The fork carriage of a forklift runs inside the mast on two side plates, each with two rollers. Heights are from the floor with the forks down. Depths run from the roller line toward the forks.

- Two roller stubs with 49.95 mm spigots, 19 mm long, on the roller line at heights 215 and 680. They are welded from behind.
- Two cross bars carry the forks. They lie against the plate's fork-side edge, at heights 127 to 241 and 368 to 482. That edge is 175.5 mm deep at height 126 and leans 1° toward the rollers going up.
- A chain bar, 38 mm thick, joins the plates at height 370, from 90 mm deep to that edge.
- A load guard needs two M10 threads in the same edge, at heights 610 and 720.
- Stay between heights 126 and 750, where the mast's foot and head plates are.
- Each roller takes up to 16 kN, fore and aft.
- 60 a year.

The fork-side edge carries the cross bars and the load guard, so I cut the 1° lean straight into it. The cross bars then sit flat, and no wedge is needed.

The plate is 25.4 mm S355. That thickness gives the M10 threads in the edge room on both sides, and holds the full 19 mm of each spigot with a recess behind for the weld. The holes are 50 mm, so the spigots locate the rollers before welding.

The largest moment is at the upper bar: 16 kN x 255 mm = 4.1 kN m. The section there is about 220 mm deep, and 25.4 x 220² / 6 = 205,000 mm³ gives 20 MPa.

The front edge lies 50 mm ahead of the roller line, which leaves 25 mm of steel beside each hole. The top stops at 745 mm. Plasma cutting gives the outline; the holes are then bored to 50 H8 in a jig to keep the rollers in line, because a drill alone would leave the spigots some tenths of play.

The model, in build123d:

```python
"""Carriage cheek.

x runs toward the forks, with the roller line at x = 1490; y is the height from the floor, z the thickness.
"""

import math
from build123d import *

def sin(a):
    return math.sin(math.radians(a))


def cos(a):
    return math.cos(math.radians(a))


def tan(a):
    return math.tan(math.radians(a))


def grid(xs, ys):
    return [(x, y) for x in xs for y in ys]


def both(*xs):
    return [s * x for x in xs for s in (1, -1)]


WALL_T = 19.05
PLATE_T = 25.4
SLAB_T = 76.2
PITCH = {3: 0.5, 4: 0.7, 5: 0.8, 6: 1, 8: 1.25, 10: 1.5, 12: 1.75, 16: 2, 20: 2.5}
LENGTH = 2900
GROUND = 50
STROKE = 2320
RAIL_Y = 1490
RAIL_W = 50.8
RAIL_GAP = 5
OUTER_X = 451  # backs of the mast's outer rails, from the middle of the truck
MIDDLE_X, INNER_X, CARRIAGE_X = (OUTER_X - n * (RAIL_W + RAIL_GAP) for n in (1, 2, 3))
FOOT_TOP = GROUND + SLAB_T
INNER_Z = (FOOT_TOP, 3075)
CARRIAGE_ROLLER_Z = (215, 680)
STUB_HOLE = 50
FORK_L = 1150
FORK_T = 40
FORK_RAKE = 1  # the forks point up by as much as half the rated load bends them and the mast down at full height
FORK_FACE = LENGTH - FORK_L
PLATE_FACE = FORK_FACE - FORK_T
BAR_BACK = PLATE_FACE - PLATE_T - WALL_T
CHEEK_Z, CHEEK_FRONT = (FOOT_TOP, INNER_Z[1] - STROKE - 10), 1440  # the piston ends the stroke before the cheeks reach the mast's head plate
BACKREST_SCREWS = grid(both(CARRIAGE_X - PLATE_T / 2), (610, 720))
LOW = (Align.CENTER, Align.CENTER, Align.MIN)
FAR = 4000


def rounded(corners):
    """A closed outline through (x, y) or (x, y, radius)."""
    with BuildSketch() as outline:
        with BuildLine():
            FilletPolyline([c[:2] for c in corners], radius=[c[2] if len(c) > 2 else 0 for c in corners], close=True)
        make_face()
    return outline.sketch


def prism(sketch, low, high, plane=Plane.XY, mode=Mode.ADD):
    """Extrudes a sketch between two levels of a plane."""
    extrude(plane.offset(low) * sketch, amount=high - low, dir=plane.z_dir, mode=mode)


def turned(profile, mode=Mode.ADD):
    """Revolves (radius, z) points about z."""
    revolve((Plane.XZ * rounded(profile)).faces(), axis=Axis.Z, mode=mode)


def post(d, low, high, at=((0, 0),), mode=Mode.ADD):
    with Locations(*[(x, y, low) for x, y in at]):
        Cylinder(d / 2, high - low, align=LOW, mode=mode)


def holes(d, at):
    """Holes right through, along z."""
    post(d, -FAR, FAR, at, Mode.SUBTRACT)


def blind_taps(d, depth, places):
    """Blind threads, with the tap drill three pitches deeper."""
    core, floor = (d - PITCH[d]) / 2, depth + 3 * PITCH[d]
    with BuildPart() as tap:
        turned([(0, 1), (d / 2, 1), (d / 2, -depth), (core, -depth), (core, -floor), (0, -floor - core * tan(31))])
    with Locations(*places):
        add(tap.part, mode=Mode.SUBTRACT)


def facing(at, normal, x_dir=None):
    return Plane(at, x_dir=x_dir, z_dir=normal).location


RAKED = Pos(0, BAR_BACK, FOOT_TOP) * Rot(FORK_RAKE, 0, 0) * Pos(0, -BAR_BACK, -FOOT_TOP)


def raked_back(z):
    """Where the back of the bars lies at this height."""
    return BAR_BACK - (z - FOOT_TOP) * tan(FORK_RAKE)


low, high = CHEEK_Z
with BuildPart() as cheek:
    prism(rounded([(CHEEK_FRONT, low, 20), (BAR_BACK, low), (raked_back(high), high), (CHEEK_FRONT, high, 20)]), 0, PLATE_T)
    holes(STUB_HOLE, grid((RAIL_Y,), CARRIAGE_ROLLER_Z))
    mouths = [(RAKED * Pos(0, BAR_BACK, z)).position for x, z in BACKREST_SCREWS if x > 0]
    blind_taps(10, 22, [facing((mouth.Y, mouth.Z, PLATE_T / 2), (cos(FORK_RAKE), sin(FORK_RAKE), 0)) for mouth in mouths])

result = cheek.part
```
